This plate carries a wheelchair arm and slides inward onto a dock on the chair. Datum: swivel axis, top face z 0, x outward, mm.
- Swivel bearing 100 × 116 × 8, top at z 0. Clamp ring above and column flange below share six M3 screws on radius 62, from 50° in 60° steps.
- Pinion shaft, 77 from the axis at 200°: two 21 × 5 bearings, 3 apart, fitted from below.
- Dock: carries the underside at z −15 as far out as x −42, on two arms at y −86 to −52 and 66 to 86; motor and column hang between them. Its slot opens at x −124.3, 138 wide, 30 deep, 8.15 high. Its wings guide the plate's edges, at y ±86.3 as far out as x −82.
- Latch keepers at y ±86: M3 at x −62 ±3.5, z −6.5.
- Tube rail: 8 mm pegs, 16 long, at x 48, y ±77, z −7.5.
- M3 from below: motor (−65.8, −40.4), (−87.2, −31.1); its cover (−57, −44), (−87.5, 51). M3 upward into the gear cover: (−48, −61), (−74, 11).
- Swivel sensor's lead: a nylon bush, 5 mm across and 3 long, pressed in from above at (−94, −8).
- Load: 70 N, and 16 N m of tilt in any direction.
- Ten a year, some rain.

The dock face and the bearing's top fix the thickness at 15 mm, so the work is in the seats and the weight. I mill it from 6061 plate. The swivel bearing's seat is cut from above, 116 mm and 8 deep, over a 111 mm bore that leaves a 2.5 mm shoulder. The pinion's bore is cut from below, 14 deep, and a 1 mm lip at the top keeps its bearings in.

Two tongues, 24 mm wide and 8 thick, enter the dock's slot. They taper to the tip so that a helper finds the slot easily. With the arm stretched outward, the plate tips about the dock's edge at x −42: (16 + 70 × 0.042) / 0.086 = 220 N, or 110 N a tongue. Even 8 mm out from the root that bends it with only 3.4 MPa.

Pockets from below leave a 2.5 mm skin, with full thickness round the seats, threads and rail bores. The outer edge swells to a 134 mm circle round the bearing.

The model, in CadQuery:

```python
"""Mounting plate. Heights count from the floor: the brief's z 0 is PLATE_Z, 597."""

from math import atan2, cos, degrees, hypot, radians, sin
import cadquery as cq

PITCH = {2: 0.4, 2.5: 0.45, 3: 0.5, 4: 0.7, 5: 0.8, 6: 1, 16: 1.5, 20: 1.5}
CLEAR = {2: 2.4, 2.5: 2.9, 3: 3.4, 4: 4.5, 5: 5.5, 6: 6.6}
FOOT_Z = 87
PLATE_Z, PLATE_T, PLATE_HALF = FOOT_Z + 510, 15, 86
PLATE_UNDER = PLATE_Z - PLATE_T
PLATE_OUT, PLATE_IN, SPARE_HOLES = 48, -124, [(-50, -75), (-41, -75)]
TONGUE, TONGUE_T, TONGUE_Y, TONGUE_LAND, TONGUE_TIP, TONGUE_NOSE = 30, 8, (38, 62), 8, 4, (6, 1.5)  # two tapered tongues find the dock's slot
TOP_SKIN = 2.5
LATCH_X = -62
KEEPER_SCREW = 3.5
KEEPER_SCREW_Z = -6.5
RAIL_HALF = 77
PLUG_D = 8
PLUG_IN = 16
RAIL_Z = PLATE_Z - PLATE_T / 2
TABLE_D = 134
RING_SCREW_R = 62
RING_ANGLES = [50 + 60 * k for k in range(6)]
SWIVEL_BEARING = (100, 116, 8)
HUB_TEETH = 126
SWIVEL_TEETH = 28
SWIVEL_ANGLE = 200
SWIVEL_CENTRES = (HUB_TEETH + SWIVEL_TEETH) / 2
SWIVEL_LIP = 1
MOTOR_ANGLE = 115
MOTOR_PLATE_HOLES = [(-15.5, 0), (2, 15.5)]
TUB_SCREWS = [(-57, -44), (-87.5, 51)]
SENSOR_LEAD_AT = (-94, -8)
LEAD_BUSH = (3.4, 5, 3)
COVER_SCREWS = [(-48, -61), (-74, 11)]
PIVOT_BEARING = (12, 21, 5)
LEAD_IN = 0.4
SIDES = (1, -1)


def polar(r, angle, centre=(0, 0)):
    return centre[0] + r * cos(radians(angle)), centre[1] + r * sin(radians(angle))


def bearing_to(a, b):
    return degrees(atan2(b[1] - a[1], b[0] - a[0]))


def upright(points, z0, z1):
    """Extrudes a plan view with corners (x, y) or (x, y, radius) from z0 to z1."""
    body = cq.Workplane("XY", origin=(0, 0, z0)).polyline([p[:2] for p in points]).close().extrude(z1 - z0)
    for x, y, *r in points:
        if r:
            body = body.edges(cq.selectors.NearestToPointSelector((x, y, (z0 + z1) / 2))).fillet(r[0])
    return body


def tapped(body, plane, places, d, depth, way):
    """Blind threads along (way 1) or against (-1) the plane's normal. A blind thread has three pitches of core hole under it."""
    for dia, deep in ((d, depth), (d - PITCH[d], depth + 3 * PITCH[d])):
        body = body.copyWorkplane(plane).pushPoints(places).circle(dia / 2).cutBlind(way * deep)
    return body


SWIVEL_AT = polar(SWIVEL_CENTRES, SWIVEL_ANGLE)
MOTOR_PLATE_SCREWS = [polar(hypot(*at), MOTOR_ANGLE + bearing_to((0, 0), at), SWIVEL_AT) for at in MOTOR_PLATE_HOLES]
KEEPER_SCREWS = [(LATCH_X + side * KEEPER_SCREW, PLATE_Z + KEEPER_SCREW_Z) for side in SIDES]
PLUG_SCREW_X = PLATE_OUT - PLUG_IN / 2
TONGUE_TOP = [(PLATE_IN - TONGUE_LAND, PLATE_UNDER + TONGUE_T), (PLATE_IN - TONGUE, PLATE_UNDER + TONGUE_TIP)]
TONGUE_SOLE = [(PLATE_IN - TONGUE + TONGUE_NOSE[0], PLATE_UNDER), (PLATE_IN - TONGUE, PLATE_UNDER + TONGUE_NOSE[1])]
PLATE_POCKETS = [(-1, [(-36, 81), (26, 81), (26, 67), (-36, 67)]), (1, [(-8, 81), (26, 81), (26, 67), (-8, 67)])]

top = cq.Workplane("XY", origin=(0, 0, PLATE_Z))
under = cq.Workplane("XY", origin=(0, 0, PLATE_UNDER))

plate = upright(
    [(PLATE_IN, -PLATE_HALF, 6), (PLATE_OUT, -PLATE_HALF), (PLATE_OUT, PLATE_HALF), (PLATE_IN, PLATE_HALF, 6)],
    PLATE_UNDER, PLATE_Z,
)
table = cq.Workplane("XY", origin=(0, 0, PLATE_UNDER)).circle(TABLE_D / 2).extrude(PLATE_T)
plate = (
    plate.union(table)
    .edges(cq.selectors.BoxSelector((PLATE_OUT - 1, -50, PLATE_UNDER + 1), (PLATE_OUT + 1, 50, PLATE_Z - 1)))
    .fillet(9)
)

near, far = TONGUE_Y
tongue = upright(
    [(PLATE_IN + 1, far + 5), (PLATE_IN, far + 5), (PLATE_IN, far, 4.2), (PLATE_IN - TONGUE, far, 5.5),
     (PLATE_IN - TONGUE, near, 5.5), (PLATE_IN, near, 4.2), (PLATE_IN, near - 5), (PLATE_IN + 1, near - 5)],
    PLATE_UNDER, PLATE_UNDER + TONGUE_T,
)
plate = plate.union(tongue).union(tongue.mirror("XZ"))
for thick, tip in (TONGUE_TOP, TONGUE_SOLE):
    plate = plate.cut(cq.Workplane("XZ").polyline([thick, tip, (tip[0], thick[1])]).close().extrude(far, both=True))

plate = (
    plate.copyWorkplane(top)
    .pushPoints([(0, 0)])
    .cboreHole(SWIVEL_BEARING[1] - 5, SWIVEL_BEARING[1], SWIVEL_BEARING[2])
)

# A milled, flat-bottomed bore with a lead-in.
seat_r, seat_depth = (PIVOT_BEARING[1] + 0.02) / 2, PLATE_T - SWIVEL_LIP
seat = (
    cq.Workplane("XZ", origin=(*SWIVEL_AT, PLATE_UNDER))
    .polyline([(0, 0), (seat_r + LEAD_IN, 0), (seat_r, LEAD_IN), (seat_r, seat_depth), (0, seat_depth)])
    .close()
    .revolve(360, (0, 0), (0, 1))
)
plate = plate.cut(seat)

for pocket in ([(-118, -81, 6), (-91, -81, 6), (-91, 81, 6), (-118, 81, 6)],
               [(-84, 18, 6), (-68, 18, 5.5), (-52, 52, 30), (-14, 77, 5.5), (-84, 77, 6)],
               [(-87, -77, 6), (-57, -77, 6), (-57, -48, 6), (-87, -48, 6)],
               *[[(x, side * y, 5.5) for x, y in corners] for side, corners in PLATE_POCKETS]):  # lightening pockets
    plate = plate.cut(upright(pocket, PLATE_UNDER, PLATE_Z - TOP_SKIN))

for side in SIDES:
    plate = tapped(plate, cq.Workplane("XZ", origin=(0, side * PLATE_HALF, 0)), KEEPER_SCREWS, 3, 5.5, side)
plate = plate.copyWorkplane(top).pushPoints([SWIVEL_AT]).hole(PIVOT_BEARING[1] - 2)
plate = tapped(plate, under, MOTOR_PLATE_SCREWS + TUB_SCREWS, 3, 8, 1)
plate = plate.copyWorkplane(top).pushPoints([SENSOR_LEAD_AT]).hole(LEAD_BUSH[1] - 0.1, 3.5)
plate = (
    plate.copyWorkplane(top)
    .pushPoints([polar(RING_SCREW_R, a) for a in RING_ANGLES] + COVER_SCREWS)
    .hole(CLEAR[3])
)
plate = plate.copyWorkplane(under).pushPoints(COVER_SCREWS).circle(6 / 2).cutBlind(5)
plate = tapped(plate, top, SPARE_HOLES, 3, 6, -1)
plate = (
    plate.copyWorkplane(under)
    .pushPoints([(PLUG_SCREW_X, side * RAIL_HALF) for side in SIDES])
    .circle(4 / 2)
    .cutBlind(PLATE_T / 2 - 1)
)
plate = (
    plate.copyWorkplane(cq.Workplane("YZ", origin=(PLATE_OUT, 0, RAIL_Z)))
    .pushPoints([(side * RAIL_HALF, 0) for side in SIDES])
    .circle(PLUG_D / 2)
    .cutBlind(-(PLUG_IN + 2))
)

result = plate
```
